Design the arm that turns a small servo's rotation into the pull of a link, in a robot's forearm.

Heights count from the face of the servo's hub.
- Hub: 22 diameter, four M3 threads on a 15 circle, two 2 mm dowels 15 apart on the line of the arm.
- The fork that holds the servo lies 2.5 below the hub's face.
- Link: pivots 15 from the hub's axis on a pin with a 5 mm shank, which a small press puts in. It is 3 thick, runs 0.15 above a plane at height 4.5, and sweeps over the hub.
- Torque: 14 N m peak. The link stands up to 57.5° off square to the arm, so the pin sees 14 / (0.015 × cos 57.5°) = 1,740 N.
- 400 a year.

Nothing may stand above the 4.5 plane, since the link passes over the hub. That settles the screws: countersunk M3, with heads 0.2 below the surface.

The crank is 6 thick, milled from 7075-T6 plate on both faces. It reaches 1.5 down round the hub, which centres it, and stays 1 clear of the fork. Over the hub 4.5 of metal is left.

The pin's bore lies outside that recess and so keeps the full 6 of length: 1,740 / (5 × 6) = 58 MPa on average. The middle of the link pulls 1.65 above the bore's mouth, 4.65 from the middle of its length, so at the mouth the pressure rises to 58 × (1 + 6 × 4.65 / 6) = 330 MPa. 7075-T6 yields at some 460, and bears that. It is reamed 0.02 under size, and the eye round it has a radius of 5.5, which leaves 3 of wall.

Two dowel holes take the torque, with 14 / 0.015 = 930 N each, so the screws only clamp. In plan the piece is two circles, 13 and 5.5 in radius, joined by straight flanks that one cutter can follow.

CAD program (CadQuery, mm):

```python
"""Wrist crank, drawn in the servo's frame: the hub's face lies at z = 6.5, and the arm runs along y."""

import math
import cadquery as cq

LEAD_IN = 0.5  # chamfer on pilots and seats
PILOT = 0.1  # play of a pilot that screws then clamp
SLIP = 0.03  # play of a dowel or a plain bush
PIN_GRIP = 0.02  # interference of a ground pin in a reamed hole
CLEARANCE = 3.4
COUNTERSINK = 6.8
HEAD_SUNK = 0.2
HUB_PROUD, HUB_RECESS = 2.5, 1.5

SERVO_NOSE = 4
SERVO_HUB_D = 22
SERVO_HUB_CIRCLE = 15
SERVO_DOWEL = 2
SERVO_SEAT = SERVO_NOSE + HUB_PROUD - HUB_RECESS  # where the face of the driven link lies

BEND_FACE_Y = 17
WRIST_CRANK = 15
WRIST_EAR = 28
LINK_PIN_SHANK = 5
WRIST_CRANK_T = WRIST_EAR - BEND_FACE_Y - SERVO_SEAT

HUB_END_R, PIN_END_R = 13, 5.5

# The straight flanks touch both end circles at this angle
flank = math.asin((HUB_END_R - PIN_END_R) / WRIST_CRANK)
c, s = math.cos(flank), math.sin(flank)

part = (
    cq.Workplane("XY", origin=(0, 0, SERVO_SEAT))
    .moveTo(HUB_END_R * c, HUB_END_R * s)
    .lineTo(PIN_END_R * c, WRIST_CRANK + PIN_END_R * s)
    .threePointArc((0, WRIST_CRANK + PIN_END_R), (-PIN_END_R * c, WRIST_CRANK + PIN_END_R * s))
    .lineTo(-HUB_END_R * c, HUB_END_R * s)
    .threePointArc((0, -HUB_END_R), (HUB_END_R * c, HUB_END_R * s))
    .close()
    .extrude(WRIST_CRANK_T)
)

# The recess for the servo's hub
part = (
    part.faces("<Z")
    .workplane(origin=(0, 0, 0))
    .circle((SERVO_HUB_D + PILOT) / 2)
    .cutBlind(-HUB_RECESS)
    .faces("<Z")
    .edges(cq.selectors.RadiusNthSelector(1))
    .chamfer(LEAD_IN)
)

# The link pin's seat
part = (
    part.faces(">Z")
    .workplane(origin=(0, 0, 0))
    .pushPoints([(0, WRIST_CRANK)])
    .hole(LINK_PIN_SHANK - PIN_GRIP)
    .faces(">Z")
    .edges(cq.selectors.RadiusNthSelector(0))
    .chamfer(0.15)
)

# Dowel holes
part = (
    part.faces(">Z")
    .workplane(origin=(0, 0, 0))
    .pushPoints([(0, -SERVO_HUB_CIRCLE / 2), (0, SERVO_HUB_CIRCLE / 2)])
    .hole(SERVO_DOWEL + SLIP)
)

# Countersunk hub screws, their heads just below the surface
part = (
    part.faces(">Z")
    .workplane(origin=(0, 0, 0))
    .polarArray(SERVO_HUB_CIRCLE / 2, 45, 360, 4)
    .circle(COUNTERSINK / 2)
    .cutBlind(-HEAD_SUNK)
    .faces(">Z")
    .workplane(offset=-HEAD_SUNK, origin=(0, 0, 0))
    .polarArray(SERVO_HUB_CIRCLE / 2, 45, 360, 4)
    .cskHole(CLEARANCE, COUNTERSINK, 90)
)

result = part
```
